Behind the saddle of a small mill-drill, the oiled ways of the base lie open to falling swarf. A flexible cover is to protect them at every saddle position. Heights are above the bench.
- Saddle: upright rear face, 150 mm wide. Fixing line at 97 mm, with two M4 threads 48 mm apart.
- Column bracket: upright front face. Fixing line at 136.5 mm, with the same two threads. Below it, up to 127 mm, a boss 56 mm wide stands 10 mm forward of the face. The bracket's foot reaches 33 mm forward, with bolt heads up to 90.2 mm.
- The gap between these faces varies from 34.5 to 134.5 mm as the saddle is fed by hand.
- Steel strips, 100 × 10 mm, clamp the cover at both lines.
- The base below is 148 mm wide.
- The cover may not limit the saddle's travel or pull noticeably at the handwheel.
- Hot chips, way oil, 5 to 40 °C, no coolant.
- 3,000 a year.

The cover has to follow 100 mm of travel, so it is pleated. Nitrile rubber stands the way oil. At 1 mm thick it folds easily, and moulding it in the pleated shape makes it fold back in the same places.

Five pleats climb from the saddle to the higher fixing on the bracket. Between its lowest bend and its highest fixing bend the rubber measures about 190 mm along the folds. The longest straight span there is √(133² + 54²) = 144 mm, so it is never pulled tight. Pushed together, the ten layers of 1 mm and their 0.5 mm bend radii take about 20 mm of the 34.5 mm gap. The bracket's boss leaves only 24.5 mm, but as the pleats climb, no more than about five layers, 9 mm, lie beside it. At the rear end of the travel the cover's lowest run, with its underside at 89.5 mm, brushes the bolt heads by 0.7 mm and gives way.

The width of 200 mm overhangs the base by 26 mm on each side, so chips fall past it. Flat upright ends with two 4.5 mm holes each lie under the clamping strips.

The price is height: the last crest stands about 153 mm above the bench and can obstruct work that overhangs the table to the rear.

CAD program (FreeCAD, mm):

```python
"""Rear way cover. Pleated rubber that climbs from the saddle to the pivot bracket."""

import math

import FreeCAD as App
import Part
from FreeCAD import Vector

BACK, FRONT = Vector(0, 1, 0), Vector(0, -1, 0)
CLEAR = {3: 3.4, 4: 4.5, 5: 5.5, 6: 6.6, 8: 9, 10: 11}
SADDLE_Y = 14
SADDLE_W = 93
COVER_W = 200
COVER_T = 1
PLEAT_R = 0.5
STRIP_PITCH = 48
REAR_STRIP_Z, TOP_STRIP_Z = 97, 136.5
REAR_FOLDS = ((76, 116), (88, 104), (89, 128), (102, 118), (103, 143), (114, 129), (118, 150), (127, 135), (134, 154))
PIVOT_RIM_Y = 141

STRIP_HOLES = [Vector(side * STRIP_PITCH / 2, 0, 0) for side in (-1, 1)]
STRIPS = [  # saddle rear, pivot bracket
    (Vector(0, SADDLE_Y + SADDLE_W / 2, REAR_STRIP_Z), BACK),
    (Vector(0, PIVOT_RIM_Y, TOP_STRIP_Z), FRONT),
]


def outline(corners):
    """A closed face through (point, radius) corners; a radius of 0 leaves the corner sharp."""
    bends = []
    for i, (spot, radius) in enumerate(corners):
        to_last = (corners[i - 1][0] - spot).normalize()
        to_next = (corners[(i + 1) % len(corners)][0] - spot).normalize()
        half = to_last.getAngle(to_next) / 2
        reach = radius / math.tan(half)
        middle = (to_last + to_next).normalize() * (radius / math.sin(half) - radius)
        bends.append((spot + to_last * reach, spot + middle, spot + to_next * reach))
    edges = []
    for i, (start, middle, end) in enumerate(bends):
        edges.append(Part.LineSegment(bends[i - 1][2], start).toShape())
        if corners[i][1]:
            edges.append(Part.Arc(start, middle, end).toShape())
    return Part.Face(Part.Wire(edges))


def band(points, t, radius):
    """The section of a strip, t thick, folded along a middle line with this inside radius."""
    spots = [Vector(0, y, z) for y, z in points]
    ways = [(b - a).normalize() for a, b in zip(spots, spots[1:])]
    left, right = [], []
    for spot, before, after in zip(spots, [ways[0], *ways], [*ways, ways[-1]]):
        mitre = Vector(0, -before.z - after.z, before.y + after.y) * (t / 2 / (1 + before.dot(after)))
        turn = before.cross(after).x
        radii = (0, 0) if abs(turn) < 1e-6 else (radius, radius + t) if turn > 0 else (radius + t, radius)
        left.append((spot + mitre, radii[0]))
        right.append((spot - mitre, radii[1]))
    return right + left[::-1]


def along_x(corners, x0, x1):
    """Extrudes an outline in the YZ plane."""
    return outline(corners).translated(Vector(x0, 0, 0)).extrude(Vector(x1 - x0, 0, 0))


def rear_pleats():
    start, end = SADDLE_Y + SADDLE_W / 2 + COVER_T / 2, PIVOT_RIM_Y - COVER_T / 2
    return [(start, REAR_STRIP_Z + 6), (start, REAR_STRIP_Z - 7), (REAR_FOLDS[0][0] - 1, REAR_STRIP_Z - 7), *REAR_FOLDS, (end, TOP_STRIP_Z + 7.5), (end, TOP_STRIP_Z - 5.5)]


cover = along_x(band(rear_pleats(), COVER_T, PLEAT_R), -COVER_W / 2, COVER_W / 2)
cover = cover.cut([Part.makeCylinder(CLEAR[4] / 2, COVER_T, strip + hole, way) for strip, way in STRIPS for hole in STRIP_HOLES])

result = cover
Part.show(result)
```
